- Keeps splashes and wiping alcohol out of a pipette's charging socket. Opens with a fingernail, swings clear of the plug, cannot be lost.
- Datum: centre of the pipette's top face; y rearward, z up.
- Socket hood: centred at y 15.6; 11.4 x 6.6 with 2 mm corners at z -1.2, leaning in 2° a side up to its open end at z 5.2.
- Thumbwheel in front of the hood: radius 11.3 about the datum, turning.
- Behind the hood: a flat at z 1.2, with a hole 2 across at y 22. After 1.5 mm the hole opens to 3.4 and runs out underneath at z -2.0.
- Needed: 10,000 a year.

Silicone stretches over the hood, bends at the hinge thousands of times and stands alcohol, so one compression moulding can be lid, hinge and anchor.

The lid's mouth is 0.15 mm a side smaller than the hood's open end. The hood widens downward, so the 1 mm skirt grips a little harder at its rim. Silicone of this size is moulded to about ±0.15 mm across, so the loosest lid is still 0.15 mm smaller across than the open end. With only 0.05 mm a side, some lids would come out 0.05 mm wider than the open end, sit loose and let alcohol in. Walls are 0.9 mm: the front one then passes the thumbwheel with about 0.3 mm to spare.

A strap 4 mm wide and 0.9 mm thick runs down behind the hood and back along the flat. It bends just above the flat and lets the lid swing rearward, clear of the plug.

The anchor is a 2 mm stem, 1.5 mm long, with a barb 2.8 mm across. The barb narrows over 1.2 mm to enter the 2 mm hole, then opens out in the wider part below. Its 1.7 mm tip goes only 0.3 mm into the hole before the barb jams, and soft silicone swells and sticks when pushed. So the barb has a tail 1.6 mm thick and 10 mm long, of which about 7 mm then hangs out below. It is pulled from underneath before the pipette's top goes on its handle, then cut off flush with the underside; the 0.5 mm stub stays inside the hole. The model below shows the tail uncut.

The part in FreeCAD (millimetres):

```python
"""Socket cover. A soft lid over the socket's hood, on a strap whose barb is pulled through the cap."""

import FreeCAD as App
import Part
from FreeCAD import Vector
from math import radians, tan

HANDLE_Z = 214
HEAD_Z = 315.2
SEAM = 99.4
CAP_RIM, CAP_DECK = HANDLE_Z + SEAM - HEAD_Z, -1.2
HOOK_T = 3
HOOK_TOP = CAP_RIM + HOOK_T
USB_Y = 15.6
USB_TOP = 5.2
HOOD = (11.4, 6.6, 2)
HOOD_DRAFT = 2
COVER_T, COVER_SKIRT, STRAP_W, STRAP_Y, ANCHOR_Y, ANCHOR_D, ANCHOR_L = 0.9, 1, 4, 19.4, 22, 2, 1.5
TAIL_D, TAIL_L = 1.6, 10  # pulls the barb through the cap, then is cut off


def rounded_box(w, h, r, z, height):
    """Box around the socket's axis, with rounded upright edges, that stands on level z."""
    box = Part.makeBox(w, h, height, Vector(-w / 2, USB_Y - h / 2, z))
    return box.makeFillet(r, [e for e in box.Edges if e.BoundBox.ZLength > height / 2])


rim, barb, grip = USB_TOP - COVER_SKIRT, HOOK_TOP - ANCHOR_L, 0.15 + (USB_TOP - CAP_DECK) * tan(radians(HOOD_DRAFT))
w, h, r = HOOD[0] - 2 * grip, HOOD[1] - 2 * grip, HOOD[2] - grip
lid = rounded_box(w + 2 * COVER_T, h + 2 * COVER_T, r + COVER_T, rim, COVER_SKIRT + COVER_T)
lid = lid.cut(rounded_box(w, h, r, rim, COVER_SKIRT))

corner = Vector(-STRAP_W / 2, STRAP_Y - COVER_T / 2, HOOK_TOP)
strap = Part.makeBox(STRAP_W, COVER_T, USB_TOP + COVER_T - HOOK_TOP, corner)
foot = Part.makeBox(STRAP_W, 2 * (ANCHOR_Y - 0.5 - STRAP_Y) + COVER_T, COVER_T, corner)

down = Vector(0, 0, -1)
anchor = Part.makeCylinder(ANCHOR_D / 2, ANCHOR_L, Vector(0, ANCHOR_Y, HOOK_TOP), down)
barb_r = (ANCHOR_D + 0.8) / 2
tip = Part.makeCone(barb_r, barb_r - 1.2 * tan(radians(25)), 1.2, Vector(0, ANCHOR_Y, barb), down)
tail = Part.makeCylinder(TAIL_D / 2, TAIL_L, Vector(0, ANCHOR_Y, barb - 1.2), down)

cover = lid.multiFuse([strap, foot, anchor, tip, tail]).removeSplitter()

result = cover
Part.show(result)
```
